Customers open a parcel compartment by pulling its door, often with cold or gloved fingers. Each door needs something to pull.

The datum is a point on the door's flat outer face, 39 mm from its free edge. An M4 screw comes through there from inside and stands 7 mm out of the face. A key cylinder with a 30 mm rim sits 117 mm above. The tyres stand out 45 mm further than the door's face, and nothing on the door should pass them, or it will catch on gateposts.

Design for a pull of 200 N in any direction. It lives outdoors, and it mustn't have edges that catch a sleeve. There are four doors on a vehicle, so 80 a year.

A turned knob can be gripped from any side and needs no alignment on its single screw. It is cut from 6061 bar and anodised for outdoor use.

It stands 22 mm out, less than half of what the tyres allow. A neck 10 mm across and 8 long widens over a cone to a 22 mm head, so fingertips find 6 mm of undercut all round. The outer edge has a 3 mm chamfer, which won't hold a sleeve.

The M4 thread is 10 mm deep, so the screw's 7 mm never reach its end.

The hardest case is 200 N sideways on the head, about 16 mm out. The neck, less its threaded hole, then sees 200 × 16 / 96 = 33 MPa, little for 6061-T6. A thinner neck would give more finger room, but also a smaller foot for the knob to stand on.

The part in build123d (millimetres):

```python
"""Knob."""

import functools
import math
from build123d import *

def tan(a):
    return math.tan(math.radians(a))


PITCH = {3: 0.5, 4: 0.7, 5: 0.8, 6: 1, 8: 1.25, 10: 1.5, 12: 1.75, 14: 2}
KNOB_D = 22
KNOB_L = 22


def blind(d, depth, places):
    """Blind holes that end in the drill's point."""
    with Locations(*places):
        add(drill_point(d, depth), mode=Mode.SUBTRACT)


@functools.cache
def drill_point(d, depth):
    """A tapped hole: the thread at its major diameter, then the tap drill three pitches deeper."""
    core, deep = (d - PITCH[d]) / 2, depth + 3 * PITCH[d]
    return turned([(0, 0), (d / 2, 0), (d / 2, -depth), (core, -depth), (core, -deep), (0, -deep - core / tan(59))])


def turned(profile):
    """A solid of revolution about Z from corners (radius, z)."""
    with BuildPart() as part:
        with BuildSketch(Plane.XZ) as sketch:
            Polygon(*[corner[:2] for corner in profile], align=None)
            for corner in profile:
                if len(corner) > 2:
                    fillet(sketch.vertices().sort_by_distance(corner[:2])[0], corner[2])
        revolve(axis=Axis.Z)
    return part.part


KNOB = [(5, 0), (5, 8), (KNOB_D / 2, 14), (KNOB_D / 2, KNOB_L - 3), (KNOB_D / 2 - 3, KNOB_L)]
KNOB_THREAD = 10

with BuildPart() as knob:
    add(turned([(0, 0), *KNOB, (0, KNOB_L)]))
    blind(4, KNOB_THREAD, [Rot(180, 0, 0)])

result = knob.part
```
